Two M2.5 nuts at the end of a robot's thigh have no flat place to sit, and we want a piece that gives them one.

Measure x along the thigh from the servo case's end, y from the middle. Two sheet tabs lie side by side, each from |y| 0.3 to 8.6. They rise from a flange whose face is at x 1.8, with an inside bend radius of 1.5, so they are flat only from x 3.3 to their ends at 7.9. The screws stand at x 4.55, y ±5, and come 3.2 mm through the tabs. The nuts are 5 mm across flats and 2 mm thick.

The screws are already in when your piece is fitted. They clamp a servo's ear to the tabs. Two hundred a year.

A nut centred on its screw reaches back to x 2.05, over the bend, where the metal has risen 0.67 mm. The screw has 3.2 mm to give and the nut needs 2, which leaves 1.2. A seat of 1 mm fits between these limits: it lifts the nut 0.33 mm clear of the bend and still fills its thread.

So it is a flat laser blank of 1 mm 5052, 17.2 by 4.6 mm, that starts where the tabs become flat. It bridges both tabs, and one piece serves two nuts.

Its two slots, 2.7 mm wide, are open toward the servo, so it slides over the standing screws from the thigh's end. The flange is 2.75 mm from the screw's centre. A nut's sharp corner reaches 2.9 and is stopped there, but a standard nut may be only 5.45 mm across its corners, which reaches 2.73 and slips past. So hold each nut with fine pliers while its screw is tightened. The outer corners are rounded like the tabs, and a small notch follows the gap between them.

The part in FreeCAD (millimetres):

```python
"""Nut seat. Lies on a thigh's two ear tabs, and lifts their nuts over the bend. x = 0 is the servo's output axis, 10.1 mm inside the case's end, and y = 0 the middle."""

import FreeCAD as App
import Part
from FreeCAD import Vector

SHEET = 1.5
THIN = 1  # the seat's thickness, and the width of its notch
BEND = 2 * SHEET  # outside radius
GAP = 0.3  # between a servo case and the sheet that is folded round it
M25_CLEAR = 2.7
STANDARD = dict(length=40.4, width=20, axis=10.1, pitch=49.5, rows=(-5, 5))
STRAP_TAB = 7.6
STRAP_CORNER = 1.5
BOND = 0.1  # glue line between the servo's side and the sheet that carries the tabs
STRAP_SIDE = STANDARD["width"] / 2 + BOND
TAB_SIDE = STRAP_SIDE - SHEET


def ear_holes(servo, ends=(1, -1)):
    """Ear holes in the servo's own x and y; end 1 is the output's end."""
    return [(servo["axis"] - servo["length"] / 2 + end * servo["pitch"] / 2, y) for end in ends for y in servo["rows"]]


def slot(x, y, centers, width):
    """A slot along x through the seat, by its middle and the distance between its arcs' centres."""
    x0, x1, r = x - centers / 2, x + centers / 2, width / 2
    a, b = Vector(x0, y - r, 0), Vector(x1, y - r, 0)
    c, d = Vector(x1, y + r, 0), Vector(x0, y + r, 0)
    outline = Part.Wire([
        Part.LineSegment(a, b).toShape(),
        Part.Arc(b, Vector(x1 + r, y, 0), c).toShape(),
        Part.LineSegment(c, d).toShape(),
        Part.Arc(d, Vector(x0 - r, y, 0), a).toShape(),
    ])
    return Part.Face(outline).extrude(Vector(0, 0, THIN))


root = STANDARD["axis"] + GAP
end = root + STRAP_TAB
seat = Part.makeBox(STRAP_TAB - BEND, 2 * TAB_SIDE, THIN, Vector(root + BEND, -TAB_SIDE, 0))
corners = [e for e in seat.Edges if e.CenterOfMass.x > end - 0.01 and abs(e.CenterOfMass.y) > TAB_SIDE - 0.01]
seat = seat.makeFillet(STRAP_CORNER, corners)
for x, y in ear_holes(STANDARD, (1,)):  # it slips over both screws
    seat = seat.cut(slot(x - BEND / 2, y, BEND, M25_CLEAR))
seat = seat.cut(slot(end, 0, 5 - THIN, THIN))  # follows the gap between the tabs

result = seat.removeSplitter()
Part.show(result)
```
